This is the operating panel and top of an outdoor control box, whose sheet shell measures 325 × 275 mm outside and ends 5 mm below the panel's upper face, with a foam seal on its rim. It must hold twelve control devices for 22.5 mm holes, up to 44 mm across on top, a keypad with a 92 × 104 mm frame and a display with a 156 × 100 mm frame, each frame needing an opening 20 mm smaller both ways and an M3 screw 5 mm in from each corner. Four M4 nuts in the shell's two short sides, 20 and 255 mm from the front and 30 mm below the panel's top, hold it down in rain and under the operator's hand; 100 are made a year.

Rain should run off outside the shell, so the panel is a shallow lid: one 2 mm DC01 sheet with four sides folded down 50 mm. The sides overlap the shell by 45 mm and hang 0.6 mm clear of it, so below the bends the open corner seams lie outside the sealed rim. That rim sits 3 mm under the sheet and squeezes the seal. At the bends, though, folding leaves each corner of the top open 4 mm square; this would reach 1.4 mm in over the shell's 2 mm rim, and only 0.6 mm would be left there to press the seal. These four openings are therefore welded shut and ground flush with the bends before the panel is painted.

The two frames stack along the left side, and the twelve 22.5 mm holes fill the rest. Their closest spacing is 44 mm, so even the widest device fits beside its neighbour.

All openings are laser-cut before folding. Eight 4.2 mm holes take clinch nuts for the frames' screws, because a 2 mm sheet is too thin to tap. Four 4.5 mm holes in the short sides meet the shell's nuts, so the panel's own fixing doesn't pierce the wet top face.

The part in CadQuery (millimetres):

```python
"""Box panel, drawn upside down: its upper face lies on z = 0 and its sides run to z = 50. The origin is over the shell's left front corner."""

import cadquery as cq

CLEAR = {3: 3.4, 4: 4.5, 5: 5.5, 6: 6.6, 8: 9, 10: 11, 12: 13.5}  # ISO 273 medium
CLINCH = {3: (4.2, 6.3, 1.5), 4: (5.4, 7.9, 2), 6: (8.7, 11, 4)}  # self-clinching nuts: hole, body, height
BOX_L = 325
BOX_W = 275
BOX_H = 375
BOX_T = 2
PANEL_H = 50
PANEL_SCREWS = [(20, 345), (255, 345)]
BUTTON_XS, BUTTON_YS, BUTTON_HOLE = (148, 192, 236, 280, 202), (45, 105, 170, 232), 22.5  # IEC 60947-5-1, 22 mm
BUTTONS = {"Red button": [(0, 0), (1, 0)], "Yellow button": [(2, 0), (2, 1)], "Green button": [(0, 1), (1, 1), (3, 1), (3, 2)], "Stop button": [(3, 0)], "Selector": [(2, 2)], "Pilot lamp": [(3, 3), (4, 3)]}
KEYPAD = (64, 85, 92, 104)
DISPLAY = (96, 208, 156, 100)


def fold(plane, a0, a1, h, t, start, end):
    """A sheet with two sides folded up, from start to end along the plane's normal."""
    bend = 2 * t
    return (
        cq.Workplane(plane)
        .workplane(offset=start)
        .moveTo(a0, h)
        .lineTo(a0, bend)
        .tangentArcPoint((a0 + bend, 0), relative=False)
        .lineTo(a1 - bend, 0)
        .tangentArcPoint((a1, bend), relative=False)
        .lineTo(a1, h)
        .lineTo(a1 - t, h)
        .lineTo(a1 - t, bend)
        .tangentArcPoint((a1 - bend, t), relative=False)
        .lineTo(a0 + bend, t)
        .tangentArcPoint((a0 + t, bend), relative=False)
        .lineTo(a0 + t, h)
        .close()
        .extrude(end - start)
    )


def pan(x0, x1, y0, y1, h, t):
    """A sheet on z = 0 with four sides folded up, corner to corner."""
    bend, seam = 2 * t, t + 0.2
    length, width = x1 - x0, y1 - y0
    walls = cq.Workplane("XY", origin=((x0 + x1) / 2, (y0 + y1) / 2, bend + t))
    return (
        fold("XZ", x0, x1, h, t, -y1 + bend, -y0 - bend)
        .union(fold("YZ", y0, y1, h, t, x0 + bend, x1 - bend))
        .union(walls.rarray(length - t, 1, 2, 1).rect(t, width - 2 * seam).extrude(h - bend - t))
        .union(walls.rarray(1, width - t, 1, 2).rect(length - 2 * seam, t).extrude(h - bend - t))
    )


def corner_welds(x0, x1, y0, y1, t):
    """The fillings of a pan's four corners where its bends meet, flush with their outer and inner radii."""
    bend = 2 * t
    corners = [(x0 + bend, y0 + bend, 180), (x1 - bend, y0 + bend, 270), (x1 - bend, y1 - bend, 0), (x0 + bend, y1 - bend, 90)]
    weld = cq.Workplane("XY").sphere(bend, angle1=-90, angle2=0, angle3=90).cut(
        cq.Workplane("XY").sphere(t, angle1=-90, angle2=0, angle3=90)
    )
    return [weld.rotate((0, 0, 0), (0, 0, 1), angle).translate((x, y, bend)) for x, y, angle in corners]


SKIRT = BOX_T + 0.6
BUTTON_PLACES = {name: [(BUTTON_XS[i], BUTTON_YS[j]) for i, j in places] for name, places in BUTTONS.items()}
ALL_BUTTONS = [q for places in BUTTON_PLACES.values() for q in places]


def bezel_screws(x, y, length, width):
    return [(x + a * (length / 2 - 5), y + b * (width / 2 - 5)) for a in (-1, 1) for b in (-1, 1)]


# x runs from the shell's left side, -y from its front
panel = pan(-SKIRT, BOX_L + SKIRT, -BOX_W - SKIRT, SKIRT, PANEL_H, BOX_T)
for weld in corner_welds(-SKIRT, BOX_L + SKIRT, -BOX_W - SKIRT, SKIRT, BOX_T):  # they keep rain out over the shell's rim; ground flush before painting
    panel = panel.union(weld)

panel = panel.cut(
    cq.Workplane("XY").pushPoints([(x, -y) for x, y in ALL_BUTTONS]).circle(BUTTON_HOLE / 2).extrude(BOX_T)
)
for x, y, length, width in (KEYPAD, DISPLAY):
    window = (
        cq.Workplane("XY", origin=(x, -y, -1))
        .rect(length - 20, width - 20)
        .extrude(4)
        .edges("|Z")
        .fillet(2)
    )
    screws = (
        cq.Workplane("XY")
        .pushPoints(bezel_screws(x, -y, length, width))
        .circle(CLINCH[3][0] / 2)
        .extrude(BOX_T)
    )
    panel = panel.cut(window).cut(screws)

panel = panel.cut(
    cq.Workplane("YZ", origin=(-SKIRT, 0, 0))
    .pushPoints([(-y, BOX_H - z) for y, z in PANEL_SCREWS])
    .circle(CLEAR[4] / 2)
    .extrude(BOX_L + 2 * SKIRT)
)

result = panel
```
